A drone's hydrogen cylinder, 200 mm across and level, hangs under a sloping floor, and this piece seats its rear part. Take the cylinder's axis at the middle of the seat as datum, x across and y aft. The floor's underside lies 125.3 mm above it and falls 6° toward the tail, with 4.5 mm holes at x = ±50, y = 0. An M4 button head, 7.6 mm across and 2.2 high, stands out of the floor at x = 0, about 4 mm forward. A 2 mm rubber cushion, 34 mm wide and covering 70° of arc, lies on the cylinder, and a webbing strap of 25 x 1.5 mm has to hold the cylinder up. An 8 mm hose runs fore and aft at x = -70, 16 mm under the floor, and needs guiding. Full thrust makes the cylinder pull down with about 60 N here; another holder stops it sliding. Thirty are needed a year, for outdoor use.

The piece joins a round seat to a sloping floor and has to pass a strap through its middle. Printing in PA12 gives all that in one piece without a tool, which suits 30 a year.

The seat has a radius of 102 mm, the cylinder plus its cushion, and the body is 124 wide and 34 long, as long as the cushion. The top is cut at the floor's 6°, so the screws pull it flat. A curved tunnel 26 wide and 3.5 high takes the strap over a 4 mm shell. The pull of 60 N goes from the strap into this shell and up through 4 mm of material on each side of the tunnel.

Holes of 5 mm, 8 deep, at x = ±50 take heat-set M4 inserts, since threads in nylon would wear. A pocket 3 mm deep in the top clears the 2.2 mm screw head. An eye 8 mm thick with an 8.6 mm hole guides the hose beside the body.

CAD program (CadQuery, mm):

```python
"""Rear saddle."""

import math
import cadquery as cq

WINDOW_R = 4
INSERT_HOLE, INSERT_DEPTH = 5, 8  # for M4 x 6 heat-set inserts
BODY_HEIGHT, BODY_PITCH = 378, 6
WALL_T = 3
PURGE_AT = (-70, -16)
PURGE_D = 8
TANK_D = 200
TANK_Z = 238
SADDLE_Y, SADDLE_W, SADDLE_L, SADDLE_SCREW, SADDLE_SHELL, CUSHION_T, CUSHION_ARC = {"front": -60, "rear": 140}, 124, 34, 50, 4, 2, 70
KEEL_T = 8
SADDLE_POCKET = (80, 28, 3)  # for the screw heads under the floor
STRAP_T = 1.5
TANK_STRAP_W = 25


def cos(angle):
    return math.cos(math.radians(angle))


def tan(angle):
    return math.tan(math.radians(angle))


def saddle_seat(end):
    """The bottom plate's underside, seen from the cylinder's axis under a saddle."""
    height = BODY_HEIGHT - SADDLE_Y[end] * tan(BODY_PITCH) - TANK_Z
    return cq.Plane(origin=(0, 0, height), xDir=(1, 0, 0), normal=(0, tan(BODY_PITCH), 1))


end = "rear"

seat, top = TANK_D / 2 + CUSHION_T, saddle_seat(end)

block = (
    cq.Workplane("XZ", origin=(0, 0, TANK_D / 2 * cos(CUSHION_ARC / 2)))
    .rect(SADDLE_W, TANK_D / 2, centered=(True, False))
    .extrude(SADDLE_L / 2, both=True)
)
tank = cq.Workplane("XZ").circle(seat).extrude(SADDLE_L, both=True)
purge_lug = (
    cq.Workplane(cq.Plane(origin=top.origin, xDir=top.xDir, normal=top.yDir * -1))
    .center(*PURGE_AT)
    .moveTo(PURGE_D / 2, 0)
    .slot2D(2 * PURGE_D + 2 * WALL_T, PURGE_D + 2 * WALL_T)
    .moveTo(0, 0)
    .circle(PURGE_D / 2 + 0.3)
    .extrude(KEEL_T / 2, both=True)
)
above = cq.Workplane(top).rect(2 * SADDLE_W, 4 * SADDLE_L).extrude(TANK_D / 2)
strap = (
    cq.Workplane("XZ")
    .circle(seat + SADDLE_SHELL + STRAP_T + 2)
    .circle(seat + SADDLE_SHELL)
    .extrude(TANK_STRAP_W / 2 + 0.5, both=True)
)
pocket = (
    cq.Workplane(top)
    .placeSketch(cq.Sketch().rect(*SADDLE_POCKET[:2]).vertices().fillet(WINDOW_R))
    .extrude(-SADDLE_POCKET[2])
)
inserts = (
    cq.Workplane(top)
    .pushPoints([(s * SADDLE_SCREW, 0) for s in (-1, 1)])
    .circle(INSERT_HOLE / 2)
    .extrude(-INSERT_DEPTH)
)

result = block.cut(tank).union(purge_lug).cut(above).cut(strap).cut(pocket).cut(inserts)
```
